Plastic top sheet, 2,640 mm wide, is drawn from a roll lying under a beam and must turn upwards in front of that beam. This part turns it.

Requirements, measured from the beam's front face, its underside and the middle of its length:
- the sheet rises in a vertical plane 175 mm in front of the face;
- the roll's axis is 70 mm behind the face. The roll's top is 46 mm below the underside when full (220 mm across) and 221 mm below when nearly empty (80 mm across), and the sheet leaves from the top;
- the beam is of painted mild steel, and its face is 152 mm high;
- plates stand 1,540 mm either side of the middle;
- the roll is driven, so the sheet pulls with less than 20 N;
- nothing may snag the sheet's edges. 120 a year.

The sheet only needs a smooth round bar to slide under, since the pull is so small. A straight bar would need a bracket at each end. One 25.4 x 3 mm S235 tube with four bends is bar and brackets together, and its two square-cut ends weld straight to the beam.

The bar's axis lies 162 mm in front of the face, so its front touches the sheet's plane at 175. It is 109 mm below the underside. There the sheet dips about 20 degrees from a full roll, and still wraps the bar by over 60 degrees when the roll is nearly empty.

The arms stand at 1,440 mm each side. With bends of 55 mm radius the straight part reaches 1,385 mm, which is 65 mm past the sheet's edge. The bar's own 47 N would sag it 5 mm on free ends and 1 mm on fixed ones; the bent arms put it in between.

CAD program (CadQuery, mm):

```python
"""Guide bar. The sheet runs under it on its way up from the roll.

The origin is on the bar's axis at the middle of its length, 162 in front of the beam's face and 109 below its underside.
x points forward, away from the beam, y along the bar and z up.
"""

import cadquery as cq

BEAM_TUBE = (139.7, 152.4, 4.76)
SHAFT_D = 25.4
BEAM_W = BEAM_TUBE[0]
LEFT_X = -1980
GUIDE_X, GUIDE_Z, GUIDE_Y, GUIDE_ROOT, GUIDE_BEND, GUIDE_WALL = -1748, 611, 1440, (80, 770), 55, 3
GUIDE_START = LEFT_X + BEAM_W / 2 - GUIDE_X
GUIDE_ARM = [(GUIDE_START, GUIDE_ROOT[1] - GUIDE_Z), (GUIDE_START + GUIDE_ROOT[0], GUIDE_ROOT[1] - GUIDE_Z), (0, 0)]
GUIDE_PATH = [(x, -GUIDE_Y, z) for x, z in GUIDE_ARM] + [(x, GUIDE_Y, z) for x, z in GUIDE_ARM[::-1]]

path = cq.Wire.makePolygon([cq.Vector(*p) for p in GUIDE_PATH]).fillet(GUIDE_BEND)

result = (
    cq.Workplane("YZ", origin=GUIDE_PATH[0])
    .circle(SHAFT_D / 2)
    .circle(SHAFT_D / 2 - GUIDE_WALL)
    .sweep(path)
)
```
